- The joint between a drone's wing spars and its keel tube, inside the fuselage.
- Measured along the keel (s, aft) and above its axis (h), in mm. Keel: 22 diameter, with a 2 mm cross hole, level, at s -48.
- The spars cross at right angles: 20 diameter at s -48.6, h 27.9; 16 diameter at s 71.5, h 31.4. They are pushed in from the side after this part is on the keel.
- Tail load: 30 N up or down at s 1,098. Wing lift: up to 140 N, shared by both spars.
- The battery's tray ends at s -66, with the battery never further aft in flight, and an equipment tray begins at s 85.
- Ten a year. Every gram counts.

The tail's 30 N at an arm of 1,087 mm is the load that counts: 33 N m, which the spars take as a pair of some 270 N, 120 mm apart. Even with all the wing's lift on one lug, that lug sees no more than about 430 N. Its two 3 × 20 mm sides carry that at under 4 MPa.

The spars' places relative to the keel set the wing's angle, so both lugs and the keel's bore belong in one piece. It is sintered from PA12, since crossing bores would need several set-ups to machine.

Only the ends work hard. The part is therefore two sleeves, each 32 mm long with a 3 mm wall, joined by a strip along the top; the rest of the middle is cut away to save mass.

The bores for the tubes have 0.2 mm of play for epoxy, and 0.7 mm chamfers to lead the tubes in. A 2 mm dowel through sleeve and keel fixes place and angle while the epoxy cures. Its hole is drilled clean.

CAD program (build123d, mm):

```python
"""Keel saddle. Two sleeves that are pinned and bonded on the keel, with a lug for each spar and a strip between them."""

from collections import namedtuple
from build123d import *

TUBE_Z = 292  # the keel's axis crosses y = 0 at this height
PLAY = 0.2
PIN = 2
PIN_PLAY = 0.05
WING_Y, WING_Z = -126, 304
CHORD = 300
Way = namedtuple("Way", "y z d")
MAIN_SPAR = Way(80, 20, 20)
REAR_SPAR = Way(200, 13, 16)
KEEL_SLOPE = 5
KEEL_D = 22
SADDLE_PIN_S = -48
CLAMP_WALL = 3
LUG_WALL = 3
LUG_WIDTH = 20
GLUE_PORT = 3
SLEEVE = 32
UP = (Align.CENTER, Align.CENTER, Align.MIN)
CUT = Mode.SUBTRACT
KEEL = Pos(0, 0, TUBE_Z) * Rot(-KEEL_SLOPE, 0, 0)
WING = Pos(0, WING_Y, WING_Z)


def way_from(frame, way):
    """Where a spar crosses the y-z plane of a frame."""
    at = (frame.inverse() * WING * Pos(0, way.y, way.z)).position
    return at.Y, at.Z


def across(y, z):
    """A place whose z axis points along the span."""
    return Pos(0, y, z) * Rot(0, 90, 0)


def window(x0, x1, y0, y1, radius, grow=0):
    with BuildSketch() as opening:
        with Locations(((x0 + x1) / 2, (y0 + y1) / 2)):
            RectangleRounded(x1 - x0 + 2 * grow, y1 - y0 + 2 * grow, radius + grow)
    return opening.sketch


def spar_lug(d, foot):
    """Bonded round a spar that runs along x, through the port on top; it reaches down by foot."""
    with BuildPart() as lug:
        with BuildSketch(Plane.YZ):
            Circle(d / 2 + LUG_WALL)
            Rectangle(d + 2 * LUG_WALL, foot, align=(Align.CENTER, Align.MAX))
            Circle((d + PLAY) / 2, mode=CUT)
        extrude(amount=LUG_WIDTH / 2, both=True)
        chamfer([e for e in lug.edges().filter_by(GeomType.CIRCLE) if e.radius < d / 2 + PLAY], 0.7)
        Cylinder(GLUE_PORT / 2, d, align=UP, mode=CUT)
    return lug.part


front, rear = way_from(KEEL, MAIN_SPAR), way_from(KEEL, REAR_SPAR)
start, end = front[0] - MAIN_SPAR.d / 2 - LUG_WALL, rear[0] + REAR_SPAR.d / 2 + LUG_WALL
with BuildPart() as sleeve:
    with BuildSketch(Plane.XZ.offset(-start)):
        Circle(KEEL_D / 2 + CLAMP_WALL)
    extrude(amount=start - end)
    for (s, h), spar in ((front, MAIN_SPAR), (rear, REAR_SPAR)):
        add(Pos(0, s, h) * spar_lug(spar.d, h))
    Cylinder((KEEL_D + PLAY) / 2, CHORD, rotation=(90, 0, 0), mode=CUT)
    chamfer([wire.edge() for face in sleeve.faces().filter_by(Plane.XZ) for wire in face.inner_wires()], 0.7)
    extrude(Plane.YZ * window(start + SLEEVE, end - SLEEVE, -KEEL_D, KEEL_D / 2 - 1, 4), KEEL_D, both=True, mode=CUT)
    with Locations(across(SADDLE_PIN_S, 0)):
        Cylinder((PIN + PIN_PLAY) / 2, 2 * KEEL_D, mode=CUT)

result = sleeve.part
```
